A harvesting tower is bolted onto a robot trolley whose deck is only 2 mm sheet. Between them goes a plate that takes the feet's pressure and carries the cable grommet.

Datum: the trolley's middle; x across, y to the rear.

- Six feet, 44 mm square, stand on it: at x ±221, y −505 and 240, each with an M10 bolt from below, and at x ±211, y −670, without bolts. Chassis tubes lie under all of them, and each bolt passes its tube in a welded steel sleeve, 16 mm outside.
- A harness comes up at x 0, y −370, through a grommet for a 70 mm hole.
- In front lies a hatch, 532 mm wide and 3 mm thick, whose edge is at y −703. The surfaces should run on level, and the hatch must lift out.

Each bolt clamps with up to 20 kN. The deck is often wet. 50 a year.

The tubes stand directly under the feet, so the plate is squeezed and hardly bent. A bolt's 20 kN comes up through its sleeve, not over the whole foot. The 2 mm deck spreads it to a ring about 20 mm across round the 12 mm hole, and on those 200 mm² it is 100 MPa, about half of what 5052-H32 aluminium yields at. The sheet is 3 mm thick, so its top is level with the hatch, and it is laser cut and powder coated against the wet.

It is 532 mm wide like the hatch and starts at y −702, which leaves a 1 mm gap for lifting the hatch. At the back it ends at y 465. The bolt holes are 12 mm, to take up the welded tower's tolerance.

Nothing stands on the middle, so a 340 x 660 mm opening is cut there. It saves 1.8 kg of 5. The rims beside it are 96 mm wide, so each foot keeps at least 23 mm of sheet to either side, and 55 mm remains between the opening and the harness hole.

The part in CadQuery (millimetres):

```python
"""Module plate."""

import cadquery as cq

SHEET = 2
HARNESS_AT, HARNESS_D = (0, -370), 70  # way from the trolley into the pedestal
CROSS_Y = (240, 505, 665, 925)
MODULE_W = 532
MODULE_T = 3
PEDESTAL_W = 486
PEDESTAL_Y0 = -700
PEDESTAL_Y1 = 440
HATCH_END = PEDESTAL_Y0 - 3
POST_TUBE = (40, 40, 2)
SILL_TUBE = POST_TUBE
SILL_X = PEDESTAL_W / 2 - SHEET - SILL_TUBE[0] / 2
TOWER_BOLT_Y = (-CROSS_Y[1], CROSS_Y[0])


def block(size, z0, z1, centre=(0, 0), r=0):
    body = (
        cq.Workplane("XY", origin=(*centre, z0))
        .rect(*size)
        .extrude(z1 - z0)
    )
    return body.edges("|Z").fillet(r) if r else body


TOWER_BOLTS = [(x, y) for y in TOWER_BOLT_Y for x in (-SILL_X, SILL_X)]


def make_module_plate():
    y0, y1 = HATCH_END + 1, PEDESTAL_Y1 + 25
    holes = (
        cq.Workplane("XY")
        .pushPoints(TOWER_BOLTS)
        .circle(12 / 2)
        .pushPoints([HARNESS_AT])
        .circle(HARNESS_D / 2)
        .extrude(MODULE_T)
    )
    return (
        block((MODULE_W, y1 - y0), 0, MODULE_T, (0, (y0 + y1) / 2), 4)
        .cut(holes)
        .cut(block((340, 660), 0, MODULE_T, (0, 50), 20))
    )


result = make_module_plate()
```
